A patrol robot's 47 kg battery slides lengthways into a steel bay and must not jump or wander there. One of these parts sits on each side wall of the bay.

Measured from the wall's inner face and the bay's floor:
- The battery's case is 460 mm long, and its side stands 25 mm from the wall when centred.
- Its foot is a flange 6 mm thick and 420 mm long on the floor. It reaches out to 6 mm from the wall.
- The bay is welded and may be some millimetres out, so leave about 4 mm beside the case and 3 mm above the foot.
- Jolts of 3 g upward: 1.4 kN, shared by both sides.
- The battery is pushed in by hand, from one end, without a clear view.
- Damp air, and grit from the yard.
- Six a year.

The foot already offers a ledge, so a flat strip above it is enough: 5 mm S235, laser-cut, welded to the wall and powder-coated with it. Its underside goes 9 mm above the floor, 3 over the foot.

The strip is 21 mm wide. That leaves 4 mm to the case and covers 15 mm of the foot, or 11 if the battery sits fully to the other side. It is 400 mm long, nearly the foot's length. At 700 N on its free edge the root sees 700 x 21 = 14.7 Nm over 400 x 5 mm, about 9 MPa, so thickness is no concern.

Entry matters more. Over the last 40 mm the edge draws back by 8 mm, so the case is led in between the two strips. Both ends are tapered, and the strip can't be welded in the wrong way round.

CAD program (build123d, mm):

```python
"""Battery rail. The battery's foot slides in under it, and its tapered end leads the case in between the two.
x = 0 is the wall's inner face, and z = 0 the strip's underside, 9 above the bay's floor."""

from build123d import *

PLATE = 5
BAY_X = 160
BATTERY = (270, 460, 260)
BATTERY_PLAY = 4


def level(z):
    return Plane.XY.offset(z)


def outline(plane, points, corner=0):
    """A closed sketch with rounded corners."""
    with BuildSketch(plane) as sketch:
        Polygon(*points, align=None)
        if corner:
            fillet(sketch.vertices(), corner)
    return sketch.sketch


def plate(plane, points, t, corner=0):
    """A flat plate, t thick, under the plane."""
    extrude(outline(plane, points, corner), t, dir=-plane.z_dir)


w = BAY_X - BATTERY[0] / 2 - BATTERY_PLAY
with BuildPart() as part:
    plate(level(PLATE), [(0, -200), (0, 200), (8 - w, 200), (-w, 160), (-w, -160), (8 - w, -200)], PLATE, 2)

result = part.part
```
